A spraying multicopter has a thin plastic canopy over its electronics. This part holds the canopy's skirt down above an arm.

Measure from the midpoint between two M3 bolts on the body's top plate, outward and up.

- The two bolts stand 41 mm apart, across the arm. Their heads come from above and may clamp this part.
- The skirt's inner face is 11.4 mm outward at a height of 8.4 mm, and leans 3° inward as it rises. An M3 screw enters there from outside, square to the skirt.
- Nobody can reach behind the skirt once the canopy is on.
- The canopy leaves 13.5 mm of height above the plate.
- The squeezed rim seal pulls upward with about 30 N.
- Damp air, some spray.
- 400 a year.

Two bolts on a flat plate and one screw in a nearly upright wall ask for an angle, so I cut it from 1.5 mm aluminium sheet and bend it once. The foot is 52 x 11 mm and takes both bolts in 3.4 mm holes. The tab is 16 mm wide, leans inward by 3° to lie parallel to the skirt, and stops 0.1 mm short of it. It ends 13.3 mm above the plate, below the canopy's limit of 13.5 mm.

Since nobody can hold a nut behind it, the tab has a 4.2 mm hole for a pressed-in M3 nut. That hole is drilled after bending, so the scatter of the bend doesn't shift it. Its centre lies 4.9 mm below the tab's top edge; makers of such nuts ask for 4.8 mm, or the edge bulges and the nut holds less. That sets the tab's height: if it ended 12.5 mm above the plate, only 4.1 mm would be left.

The seal's 30 N acts about 6 mm beyond the foot's edge. Over a section of 16 x 1.5 mm that is 30 MPa. The foot bears more: the pull comes in midway between bolts 41 mm apart, and bends its section of 11 x 1.5 mm with up to 75 MPa. It also acts 11 mm outside the bolts, and that twist adds about 22 MPa of shear. The sheet yields at about 190 MPa, so it bears this easily. Anodising keeps the damp off.

The model, in build123d:

```python
"""Canopy bracket. Its origin lies on the top plate, under the tab's outside."""

import math
from build123d import *

CLEAR = {3: 3.4, 4: 4.5, 5: 5.5}  # clearance holes
BODY_R = 187
SHELL_WALL = 1.2
SHELL_RIM = 20
SEAL_T = 2
CANOPY_RIM, CANOPY_DRAFT, CANOPY_SCREW_Z = SHELL_RIM + SEAL_T, 3, 29
PLATE_T = 2
SOCKET_IN = 130
SOCKET_L = 50
SOCKET_H = 18.5
SOCKET_R = SOCKET_IN + SOCKET_L / 2
SOCKET_BOLTS = [(x, y) for x in (-19, 19) for y in (-20.5, 20.5)]
TOP_Z = SOCKET_H + PLATE_T
CLINCH_HOLE = 4.2
BRACKET_T, BRACKET_BEND, BRACKET_TOP, BRACKET_TAB = 1.5, 1.5, 33.8, 16  # the nut's hole needs 4.8 from its centre to the tab's top


def rod(at, way, d, length, mode=Mode.ADD):
    add(Solid.make_cylinder(d / 2, length, Plane(at, z_dir=way)), mode=mode)


def drill(at, way, d, depth):
    rod(at, way, d, depth, Mode.SUBTRACT)


def outline(points, r=0, on=Plane.XY):
    """A flat polygon with rounded corners."""
    with BuildSketch() as sketch:
        area = sum(a[0] * b[1] - b[0] * a[1] for a, b in zip(points, [*points[1:], points[0]]))
        Polygon(*(points if area > 0 else points[::-1]), align=None)
        if r:
            fillet(sketch.vertices(), r)
    return on * sketch.face()


def block(xs, ys, zs, r=0, mode=Mode.ADD):
    """A box between two values on each axis; r rounds its upright edges."""
    corners = [(xs[0], ys[0]), (xs[1], ys[0]), (xs[1], ys[1]), (xs[0], ys[1])]
    extrude(outline(corners, r, Plane.XY.offset(zs[0])), zs[1] - zs[0], dir=(0, 0, 1), mode=mode)


def pierce(holes):
    add([place * Pos(0, 0, -3) * Solid.make_cylinder(d / 2, 6) for place, d in holes], mode=Mode.SUBTRACT)


CANOPY_SEAT = BODY_R - (CANOPY_SCREW_Z - CANOPY_RIM) * math.tan(math.radians(CANOPY_DRAFT))
CANOPY_SCREW = Pos(CANOPY_SEAT, 0, CANOPY_SCREW_Z) * Rot(0, 90 - CANOPY_DRAFT, 0)
BRACKET_FACE = CANOPY_SCREW * Pos(0, 0, -SHELL_WALL - 0.1)  # the tab's outside, at its hole
BRACKET_HEEL = BRACKET_FACE.position.X + (BRACKET_FACE.position.Z - TOP_Z) * math.tan(math.radians(CANOPY_DRAFT))
BRACKET_BOLT_X, BRACKET_BOLT_Y = SOCKET_R + SOCKET_BOLTS[-1][0], SOCKET_BOLTS[-1][1]
BRACKET_FOOT = (BRACKET_BOLT_X - 5.5, BRACKET_BOLT_X + 5.5, BRACKET_BOLT_Y + 5.5)

lean = math.tan(math.radians(CANOPY_DRAFT))
heel, high = BRACKET_HEEL, BRACKET_TOP - TOP_Z
inner = BRACKET_T / math.cos(math.radians(CANOPY_DRAFT))
back, front, half = BRACKET_FOOT[0] - heel, BRACKET_FOOT[1] - heel, BRACKET_FOOT[2]
with BuildPart() as part:
    with BuildSketch(Plane.XZ) as side:
        Polygon((front, 0), (0, 0), (-high * lean, high), (-high * lean - inner, high), (-BRACKET_T * lean - inner, BRACKET_T), (front, BRACKET_T), align=None)
        fillet(side.vertices().sort_by_distance((0, 0, 0))[0], BRACKET_BEND + BRACKET_T)
        fillet(side.vertices().sort_by_distance((-inner, BRACKET_T, 0))[0], BRACKET_BEND)
    extrude(amount=BRACKET_TAB / 2, both=True)
    block((back, front), (-half, half), (0, BRACKET_T), 3)
    for y in (-BRACKET_BOLT_Y, BRACKET_BOLT_Y):
        drill((BRACKET_BOLT_X - heel, y, 0), (0, 0, 1), CLEAR[3], BRACKET_T)
    pierce([(Pos(-heel, 0, -TOP_Z) * BRACKET_FACE, CLINCH_HOLE)])

result = part.part
```
